Design the fixed core of a small motor whose rotor spins around the outside. Heights are from the foot.

- Foot: four M2 screws come up through the mount on a 9 mm circle and reach 3 mm in.
- Bearings: two, 1.5 × 4 × 2 mm. One is flush with the foot; the other's top is at 10.3 mm.
- Stator: 5 mm bore with a flat 0.15 mm deep, from 5 to 8.85 mm high. Its copper hangs 0.9 mm lower.
- Rotor: 14 mm across, lower edge at 3.6 mm, running 0.2 mm from the stator.
- Three leads in a flat 3.2 × 1.4 mm sleeve must get down and out sideways; cooling air must get in.

The propeller pulls up with 0.65 N and the torque peaks at 17 mN m. A crash can pull 100 N between motor and mount. The yearly need is 8,000.

With a 0.2 mm air gap, the bearings and the stator must share one axis, so one turned piece of aluminium 6061-T6 carries all three. A 4.97 mm tube takes the stator, and a flat on it lines up the sheets. Each bearing is pressed into a 3.99 mm seat from its own end, against a shoulder, so thrust and blows both push a bearing onto solid metal.

At the upper seat the tube's wall is 0.49 mm, and 0.34 at the flat. That is the delicate spot, and it follows from the 4 mm bearing inside a 5 mm bore.

The foot is milled to four legs, 4 mm wide, with M2 threads through their full 3.3 mm. At 100 N each thread holds 25 N. A 1 mm thick ring joins the legs at the top, 0.3 mm below the rotor. Leads and air pass through the four windows between the legs.

The part in OpenSCAD (millimetres):

```openscad
// Motor base.

$fn = 96;

MOTOR_D = 14;
FOOT_D = 12.6;
BASE_H = 3.3;
BASE_RING_Z = 2.3;
MOTOR_PCD = 9;  // foot of the 11xx motors: four M2 on a 9 mm circle
LEG_W = 4;
BASE_WINDOW_TO = 6.3;
BASE_WINDOW_R = 0.8;
STATOR_BORE = 5;
STATOR_Z = 5;
SHOULDER_D = 5.8;
TUBE_D = STATOR_BORE - 0.03;
TUBE_BORE = 3.4;
TUBE_TOP = 10.3;
STATOR_FLAT = 0.15;  // in the sheets' bore and on the tube: it lines the teeth up
BEARING_D = 4;
BEARING_H = 2;
BEARING_SEAT = BEARING_D - 0.01;
eps = 0.01;

module base_window() {
    near = LEG_W / 2 + BASE_WINDOW_R;
    far = BASE_WINDOW_TO - BASE_WINDOW_R / tan(22.5);
    hull()
        for (p = [[near, near], [far, near], [near, far]])
            translate(p) circle(BASE_WINDOW_R);
}

module base_notch() {
    near = LEG_W / 2;
    far = MOTOR_D / 2 + 1;
    hull() {
        translate([near + BASE_WINDOW_R, near + BASE_WINDOW_R]) circle(BASE_WINDOW_R);
        polygon([[far, near], [far, far], [near, far]]);
    }
}

// The half section through (radius, z) points, to revolve about z.
module section() {
    polygon([
        [BEARING_SEAT / 2, 0], [FOOT_D / 2, 0], [MOTOR_D / 2, BASE_RING_Z], [MOTOR_D / 2, BASE_H], [SHOULDER_D / 2, BASE_H],
        [SHOULDER_D / 2, STATOR_Z], [TUBE_D / 2, STATOR_Z], [TUBE_D / 2, TUBE_TOP - 0.15], [TUBE_D / 2 - 0.15, TUBE_TOP],
        [BEARING_SEAT / 2, TUBE_TOP], [BEARING_SEAT / 2, TUBE_TOP - BEARING_H], [TUBE_BORE / 2, TUBE_TOP - BEARING_H],
        [TUBE_BORE / 2, BEARING_H], [BEARING_SEAT / 2, BEARING_H]
    ]);
}

difference() {
    rotate_extrude() section();

    // air and the leads pass between the four legs
    for (a = [0 : 90 : 270]) rotate([0, 0, a]) {
        translate([0, 0, -eps]) linear_extrude(BASE_RING_Z + eps) base_notch();
        translate([0, 0, BASE_RING_Z - eps]) linear_extrude(BASE_H - BASE_RING_Z + 2 * eps) base_window();
    }

    translate([TUBE_D / 2 - STATOR_FLAT, -TUBE_D / 2, STATOR_Z])
        cube([STATOR_FLAT + eps, TUBE_D, TUBE_TOP]);

    for (a = [0 : 90 : 270]) rotate([0, 0, a])
        translate([MOTOR_PCD / 2, 0, -eps]) cylinder(r = 2 / 2, h = BASE_H + 2 * eps);
}
```
